A rocker of 1 mm PVC sheet swings on a fixed 1.2 mm steel pin that stands square out of a robot's chassis plate. Alone, so thin a link would flop sideways, so it needs something that holds it upright and at its distance. The rocker's outer face must lie 7.0 mm from the plate, and a retainer on the pin stops everything at 7.1 mm. The rocker is up to 12 mm long between its pivots, swings through some 60 degrees about twice a second, and can pull with about 24 N when the motor stalls. Its hole will be bored to suit. It runs dry, indoors, and 1,200 are needed a year.

Length is what keeps the rocker upright. With 0.1 mm of play on the pin, 1 mm of sheet could lean by almost 6 degrees, but a hub of 6.9 mm leans by 0.8. That moves the far end of a 12 mm rocker by less than 0.2 mm. The hub fills the 7.1 mm between plate and retainer except for 0.1 mm at each end.

I cut it from rigid PVC tube, 3 mm outside with a 1.3 mm bore. PVC on PVC can be joined with solvent cement, so the rocker needs no flange or screw. The 0.85 mm wall stays stiff, and the ends are broad enough to run against plate and retainer.

At a stall the pull comes at the tube's outer end, under the rocker. Over the rocker's own thickness, 24 N / (1.2 x 1 mm) is 20 MPa, which the plain tube bears without a bush.

The part in OpenSCAD (millimetres):

```openscad
// Hub C.

$fn = 96;

SHEET = 1;
PIN_HOLE = 1.3;
TUBE_D = 3;
WASHER_T = 0.3;
END_PLAY = 0.1;
LAYER = SHEET + WASHER_T + END_PLAY;
ARM_GAP = 4.6;
HUBS = [for (k = [-1:2]) ARM_GAP + SHEET - END_PLAY + k * LAYER];
outside = TUBE_D;
bore = PIN_HOLE;
length = HUBS[2];

linear_extrude(height = length)
    difference() {
        circle(d = outside);
        circle(d = bore);
    }
```
